Two axes of a gantry feed their cables through a chain, 58 mm wide and 22 mm high, that rolls beside a beam. Its lower run needs a floor. Count from the chain's fixed end, its underside and its centreline. The run lies on the floor for up to 300 mm one way; the other way, a 62 mm wide end bracket reaches 30 mm, with two M4 threads at 15 mm, 20 mm each side of the centreline. The beam's side face is 36 mm from the centreline, and on one axis the beam begins only 40 mm above the floor. Chain and cables weigh 1.5 kg and are shaken sideways at up to 36 m/s². Eighty floors a year are required.

One bent channel serves as floor, side guide and bracket. It is 2 mm DC01, laser cut, bent twice and powder coated.

The channel is 340 mm long. It ends 4 mm past the furthest point where the chain rests and 6 mm past the end bracket. Inside it is 68 mm wide, so the chain has 5 mm each side and the bracket 3 mm.

The side toward the beam rises to 66 mm and so laps the higher beam by 26 mm. Three M5 screws hold it at 54 mm, where they enter the beam's side wall above its bottom. Their heads stand inside the channel, where the chain's bend rolls past them. They must be button heads, 2.75 mm high, which leave the chain 2.25 mm; cap heads, 5 mm high, would touch it. The other side is only 20 mm high, enough to keep the chain in.

Shaking gives 1.5 x 36 = 54 N. At about 43 mm below the screws, it bends the tall side at some 10 MPa.

CAD program (FreeCAD, mm):

```python
"""Chain tray. Under the chain's lower run, in the chain's own axes; its tall side is screwed to the beam, toward -y."""

import FreeCAD as App
import Part
from FreeCAD import Vector

STOUT = 2
CLEAR = {3: 3.4, 4: 4.5, 5: 5.5, 6: 6.6, 8: 9, 10: 11}  # ISO 273 medium


def both(half, about=0):
    """Two places, one to each side of a middle."""
    return about - half, about + half


def row(count, pitch, about=0):
    """Evenly spaced places about a middle."""
    return [about + (k - (count - 1) / 2) * pitch for k in range(count)]


CHAIN_END = 30
CHAIN_OFF = 36
CHAIN_HOLES = both(20)
CHAIN_TRAY_L, CHAIN_TRAY_HOLES, CHAIN_TRAY_UP = 340, row(3, 130), 54
CHAIN_TRAY_MID = CHAIN_END + 6 - CHAIN_TRAY_L / 2


def outline(x, corners):
    """A closed face across x; a square corner (y, z, radius) is rounded."""
    spots = [Vector(x, corner[0], corner[1]) for corner in corners]
    bends = []
    for k, (spot, corner) in enumerate(zip(spots, corners)):
        if len(corner) == 2:
            bends.append([spot])
            continue
        radius = corner[2]
        back = (spots[k - 1] - spot).normalize()
        ahead = (spots[(k + 1) % len(spots)] - spot).normalize()
        middle = spot + (back + ahead) * (radius * (1 - 0.5 ** 0.5))
        bends.append([spot + back * radius, middle, spot + ahead * radius])
    edges = []
    for k, bend in enumerate(bends):
        edges.append(Part.LineSegment(bends[k - 1][-1], bend[0]).toShape())
        if len(bend) == 3:
            edges.append(Part.Arc(*bend).toShape())
    return Part.Face(Part.Wire(edges))


inner = CHAIN_OFF - STOUT
profile = outline(CHAIN_TRAY_MID - CHAIN_TRAY_L / 2, [
    (-CHAIN_OFF, CHAIN_TRAY_UP + 12),
    (-CHAIN_OFF, -STOUT, 2 * STOUT),
    (CHAIN_OFF, -STOUT, 2 * STOUT),
    (CHAIN_OFF, 20),
    (inner, 20),
    (inner, 0, STOUT),
    (-inner, 0, STOUT),
    (-inner, CHAIN_TRAY_UP + 12),
])
tray = profile.extrude(Vector(CHAIN_TRAY_L, 0, 0))

holes = [
    Part.makeCylinder(CLEAR[5] / 2, STOUT, Vector(CHAIN_TRAY_MID + x, -CHAIN_OFF, CHAIN_TRAY_UP), Vector(0, 1, 0))
    for x in CHAIN_TRAY_HOLES
]
holes += [
    Part.makeCylinder(CLEAR[4] / 2, STOUT, Vector(CHAIN_END / 2, y, -STOUT))
    for y in CHAIN_HOLES
]
tray = tray.cut(holes)

result = tray
Part.show(result)
```
